The moving slide of a stone-cutting head, 120 a year. Datum: middle of the lower edge; y up. The tool tip is 234 below it and takes 500 N from any side; the tip should hardly yield.
- Behind: four guide blocks at x ±66.5, y 379 and 552; M6 on 53 across x 40 up, threads 10 deep.
- Behind: nut housing, M6 at (±25, 578), 8 mm pins at (±22, 598), 3 kN vertical.
- Behind: two ribs, 10 thick, stiffen it at x ±28 from y 10 to 515.
- In front: two spindle clamps at y 30 and 135; M8 at x ±60, 13 above and below; an 8 mm pin in each middle.
- In front: flag, M4 at x −92 and −76, y 552; earth, M6 at (0, 230); oil distributor, M5 at (±30, 485), its tubes passing back at (±66.5, 465).
- Top edge: bellows strip, M4 at x ±55, 6 behind the front face.
- Wet grit.

Stiffness at the tip rules here, so it is S235, three times as stiff as aluminium of the same size, with the ribs welded on.

The plate is finished to 200 x 610 x 25. It is sawn from flat bar 30 thick, as its back keeps a pad that makes 27, and its front is milled too. Welding warps it, so it is stress-relieved with its ribs on, and only then are both faces milled. The cutter cannot reach right up to the ribs. It leaves a pad 68 wide and 2 high round them, up to y 525, and the guide blocks bear outside it on the finished face.

The block screws are sunk 9 from the front. That leaves 16 of plate, so an M6 x 25 enters 9 of the 10 mm thread. Pin holes for the nut housing take the vertical thrust off the screws. A pressed pin at each clamp brings the middles of both clamp bores into line. The play in the M8 holes still lets a clamp turn 0.5 degrees about its pin, so these screws are tightened with the spindle, or a bar of its size, in both bores. Two 11 mm holes pass the oil tubes, three on the left and two on the right. These are 4 thick and fill less than half of each hole, so open gaps would let wet grit through onto the guide rails right behind them. Once the tubes are in, the gaps round and between them are therefore filled from the front with neutral-cure silicone sealant, which doesn't attack steel. It goes about 5 deep, so that none is pushed through onto the rails. The upper corners are notched 7 x 20. Bare S235 would rust in the wet, so the plate is painted, save where the blocks, nut housing, clamps and earth lug bear.

The model, in CadQuery:

```python
"""Z plate. Its lower edge lies on y = 0 and its back on z = 0, so UP looks to the front and BACK to the upper edge.
The heights below count from the floor, with the plate's lower edge at 670."""

import cadquery as cq

UP = (0, 0, 1)
DOWN = (0, 0, -1)
BACK = (0, 1, 0)
SIDES = (-1, 1)
PITCH = {3: 0.5, 4: 0.7, 5: 0.8, 6: 1, 8: 1.25, 10: 1.5, 12: 1.75, 20: 2.5}
CORE = {3: 2.5, 4: 3.3, 5: 4.2, 6: 5, 8: 6.8, 10: 8.5, 20: 17.5}
CLEAR = {3: 3.4, 4: 4.5, 5: 5.5, 6: 6.6, 8: 9, 10: 11, 12: 13}
SINK = {6: (11, 7), 8: (14, 9), 10: (18, 11)}
DOWEL_L = 24
DOWEL_PILOT = 7.8
DOWEL_TIGHT = 7.98
DOWEL_SLIP = 8.02
DOWEL_PROUD = 10
LEAD_IN = 0.5
BLOCKS = {25: (40, 5.5, 48, 48, 84, 58, 35, 35, 8), 20: (30, 4.6, 63, 42, 77.5, 50.5, 40, 53, 10)}
Z_STRIP_SCREWS = 110
Z_STRIP_HOLE = 6
Z_RAIL_X = 66.5
Z_BLOCK_Z = (1049, 1222)
NUT_BOX_SCREWS = (25, 1248)
NUT_BOX_DOWELS = (22, 1268)  # they carry the thrust
Z_PLATE_W, Z_PLATE_T, Z_PLATE_Z, Z_PLATE_SINK = 200, 25, (670, 1280), 9
Z_PLATE_NOTCH = (7, 20, 4.5)
RIB_LAND = (68, 2, 1195)
FLAG_SCREWS = (-92, -76)
SLIDE_EARTH = (0, 900)
MANIFOLD_Z = 1155
MANIFOLD_SCREWS = 60
CLAMP_Z = (700, 805)
CLAMP_BOLTS = (60, 13)


def at(point, out=UP):
    """A workplane whose z points out of the face."""
    return cq.Workplane(cq.Plane(origin=point, xDir=(1, 0, 0), normal=out))


def grid(along, across, x=0, y=0):
    return [(x + u * along / 2, y + v * across / 2) for u in SIDES for v in SIDES]


def tapped(body, face, points, m, depth):
    """A blind thread, with the tap drill three pitches deeper."""
    return body.copyWorkplane(face).pushPoints(points).cboreHole(CORE[m], m, depth, depth + 3 * PITCH[m])


def dowel_holes(body, face, points, d, past=2):
    """Blind and reamed: DOWEL_TIGHT where the pin is pressed in, DOWEL_SLIP where its proud end enters. The drill goes `past` the reamer."""
    depth = DOWEL_L - DOWEL_PROUD if d == DOWEL_TIGHT else DOWEL_PROUD + 1
    body = body.copyWorkplane(face).pushPoints(points).cskHole(d, d + 2 * LEAD_IN, 90, depth)
    return body.copyWorkplane(face).pushPoints(points).hole(DOWEL_PILOT, depth + past)


def span(size, middle=0):
    return middle - size / 2, middle + size / 2


def plate_notches():
    wide, tall, r = Z_PLATE_NOTCH
    return (
        cq.Workplane("XY")
        .pushPoints([(x, Z_PLATE_Z[1] - Z_PLATE_Z[0]) for x in span(Z_PLATE_W)])
        .box(2 * wide, 2 * tall, 3 * Z_PLATE_T)
        .edges("|Z")
        .fillet(r)
    )


low, high = Z_PLATE_Z
front = at((0, -low, Z_PLATE_T))  # its y is the height from the floor

plate = cq.Workplane("XY").box(Z_PLATE_W, high - low, Z_PLATE_T, centered=(True, False, False))
rib_land = at((0, 0, -RIB_LAND[1])).box(RIB_LAND[0], RIB_LAND[2] - low, RIB_LAND[1], centered=(True, False, False))
plate = plate.union(rib_land).cut(plate_notches())

plate = dowel_holes(plate, at((0, NUT_BOX_DOWELS[1] - low, 0), DOWN), [(s * NUT_BOX_DOWELS[0], 0) for s in SIDES], DOWEL_SLIP)
plate = dowel_holes(plate, front, [(0, z) for z in CLAMP_Z], DOWEL_TIGHT)

plate = (
    plate.copyWorkplane(front)
    .pushPoints([p for s in SIDES for z in Z_BLOCK_Z for p in grid(BLOCKS[20][7], BLOCKS[20][6], s * Z_RAIL_X, z)])
    .cboreHole(CLEAR[6], SINK[6][0], Z_PLATE_SINK)
    .copyWorkplane(front)
    .pushPoints([(s * NUT_BOX_SCREWS[0], NUT_BOX_SCREWS[1]) for s in SIDES])
    .cboreHole(CLEAR[6], SINK[6][0], Z_PLATE_SINK)
    .copyWorkplane(front)
    .pushPoints([p for z in CLAMP_Z for p in grid(2 * CLAMP_BOLTS[0], 2 * CLAMP_BOLTS[1], 0, z)])
    .hole(CLEAR[8])
)

plate = tapped(plate, front, [(x, Z_BLOCK_Z[1]) for x in FLAG_SCREWS], 4, 10)
plate = tapped(plate, front, [SLIDE_EARTH], 6, 14)
plate = tapped(plate, front, [(x, MANIFOLD_Z) for x in span(MANIFOLD_SCREWS)], 5, 14)
plate = (
    plate.copyWorkplane(front)
    .pushPoints([(s * Z_RAIL_X, MANIFOLD_Z - 20) for s in SIDES])
    .hole(11)  # sealed with silicone once the oil tubes are in
)
plate = tapped(plate, at((0, high - low, Z_PLATE_T - Z_STRIP_HOLE), BACK), [(x, 0) for x in span(Z_STRIP_SCREWS)], 4, 10)

result = plate
```
